This is the moving half of a drone's arm hinge: it joins a square arm tube to the pivot and lets the arm swing down by 90°. We need 80 a year.

From the pivot axis, out along the arm:
- Cheeks 22.2 mm apart; the wall behind stands at -20 mm.
- Pivot bolt 5 mm, in two plain bushes 7 mm outside with 1 mm flanges.
- A fixed bridge from 11 to 17 mm out, its underside 11 mm above the axis. It must stop the arm spread, and its back face must stop it folded.
- Spread, the arm rises 2.5°.
- A 5.9 mm lock pin enters 4 mm deep from one side, level with the axis and 12 mm behind it, in both positions.
- The tube, 18.4 mm square inside, starts at 18 mm.

Three leads with 4.2 mm plugs pass over the pivot into the tube. Landing: 60 N upward, 417 mm out. Rain runs down the tube to this end.

One flat on top does both stops: it meets the bridge's underside when spread and, turned by 90°, its back. The flat is cut 2.5° off the tube's axis, so it lies level when the arm rises.

The hub is 20 mm wide with a 17 mm radius, 3 mm clear of the wall behind. Two 6 mm holes on a 12 mm radius, 90° apart, take the lock pin.

A 10.4 mm channel carries the leads. Over the hub its floor is 5.5 mm up, 5.5 mm lower than the bridge's underside, so a 4.2 mm plug passes. Behind the pivot it opens into a fork with 4.8 mm cheeks, so a pin 4 mm deep never reaches the wires. A 4 mm hole in its floor drains the channel, but can't drain the tube: this floor lies 4.7 mm above the tube's, so without a drain of its own the tube would hold a pool behind the glued plug, 4.7 mm deep and, at 2.5°, about 108 mm long. The tube's designer is therefore asked for a 4 mm hole through the tube's underside, 55 mm from the pivot, or 37 mm from the tube's end. The plug ends at 52 mm, 1 mm short of the hole's edge, and the hole is kept free of glue. The tube as drawn still lacks this hole, and needs it before the arm is made.

The 17.9 mm plug leaves 0.25 mm of glue a side and takes two M3 screws. At its root, 60 N x 399 mm gives about 50 MPa, easy for milled 6061.

The model, in CadQuery:

```python
"""Knuckle."""

import math
import cadquery as cq

DIHEDRAL = 2.5
FOLD = 90  # downward
LEAD_IN = 0.4
STOP = 11  # the bridge's underside and its back, from the pivot
BUSH_D = 7
KNUCKLE_R, KNUCKLE_WIDTH = 17, 20
PLUG, PLUG_END, PLUG_LEAD = 17.9, 52, 1  # 0.25 of glue a side; the drain hole asked for in the tube begins at 53
CHANNEL, CHANNEL_FLOOR, HUB_TOP, HUB_HALF = 10.4, -4.5, 5.5, 6
CHANNEL_DRAIN_U, CHANNEL_DRAIN_D = HUB_HALF + CHANNEL / 2, 4
TUBE_SCREWS = (26, 44)
LOCK_RADIUS = 12
LOCK_D = 6
TUBE = 20
TUBE_START = 18

LOCK_HOLES = [
    (LOCK_RADIUS * math.cos(math.radians(angle - DIHEDRAL)), LOCK_RADIUS * math.sin(math.radians(angle - DIHEDRAL)))
    for angle in (180, 180 + FOLD)
]  # flight, stowage

SIDE = cq.Plane.named("XZ", origin=(0, KNUCKLE_WIDTH / 2, 0))


def knuckle_profile():
    """Seen along the pivot; the flat on top is level when the arm is spread."""
    arm = (
        cq.Workplane(SIDE)
        .polyline([(0, -PLUG / 2), (PLUG_END - PLUG_LEAD, -PLUG / 2), (PLUG_END, PLUG_LEAD - PLUG / 2), (PLUG_END, STOP + 1), (0, STOP + 1)])
        .close()
        .extrude(KNUCKLE_WIDTH)
    )
    corner = (math.sqrt(KNUCKLE_R**2 - (PLUG / 2) ** 2), 0, -PLUG / 2)
    flat = [(u, STOP / math.cos(math.radians(DIHEDRAL)) - u * math.tan(math.radians(DIHEDRAL))) for u in (-KNUCKLE_R, TUBE_START + 4)]
    above = (
        cq.Workplane(SIDE)
        .polyline([*flat, (PLUG_END, PLUG / 2 + 0.5), (PLUG_END, 2 * KNUCKLE_R), (-KNUCKLE_R, 2 * KNUCKLE_R)])
        .close()
        .extrude(KNUCKLE_WIDTH)
    )
    return (
        cq.Workplane(SIDE)
        .circle(KNUCKLE_R)
        .extrude(KNUCKLE_WIDTH)
        .union(arm)
        .edges(cq.selectors.NearestToPointSelector(corner))
        .fillet(6.5)
        .cut(above)
    )


knuckle = (
    knuckle_profile()
    .cut(cq.Workplane(SIDE).circle(BUSH_D / 2).extrude(KNUCKLE_WIDTH))
    .cut(cq.Workplane(SIDE).pushPoints(LOCK_HOLES).circle(LOCK_D / 2).extrude(KNUCKLE_WIDTH))
)
# a chamfer at both mouths of each hole
knuckle = knuckle.faces("|Y").edges("%CIRCLE").filter(lambda e: e.radius() < BUSH_D / 2 + 0.1).chamfer(LEAD_IN)

# the plug, with a shoulder for the tube
knuckle = knuckle.cut(
    cq.Workplane("YZ", origin=(TUBE_START, 0, 0)).rect(2 * TUBE, 2 * TUBE).rect(PLUG, PLUG).extrude(PLUG_END)
)

# wire channel: over the hub, along the plug, and a fork behind
for floor, start, end in (
    (HUB_TOP, -3 * KNUCKLE_R, 2 * PLUG_END),
    (CHANNEL_FLOOR, HUB_HALF, 2 * PLUG_END),
    (-KNUCKLE_R, -3 * KNUCKLE_R, -HUB_HALF),
):
    knuckle = knuckle.cut(
        cq.Workplane("XY", origin=((start + end) / 2, 0, floor)).slot2D(end - start, CHANNEL).extrude(3 * KNUCKLE_R)
    )

knuckle = knuckle.cut(
    cq.Workplane("XY").pushPoints([(u, 0) for u in TUBE_SCREWS]).circle(1.5).extrude(-TUBE)
)
# drains the channel at its low end
knuckle = knuckle.cut(
    cq.Workplane("XY").center(CHANNEL_DRAIN_U, 0).circle(CHANNEL_DRAIN_D / 2).extrude(-KNUCKLE_R)
)

result = knuckle
```
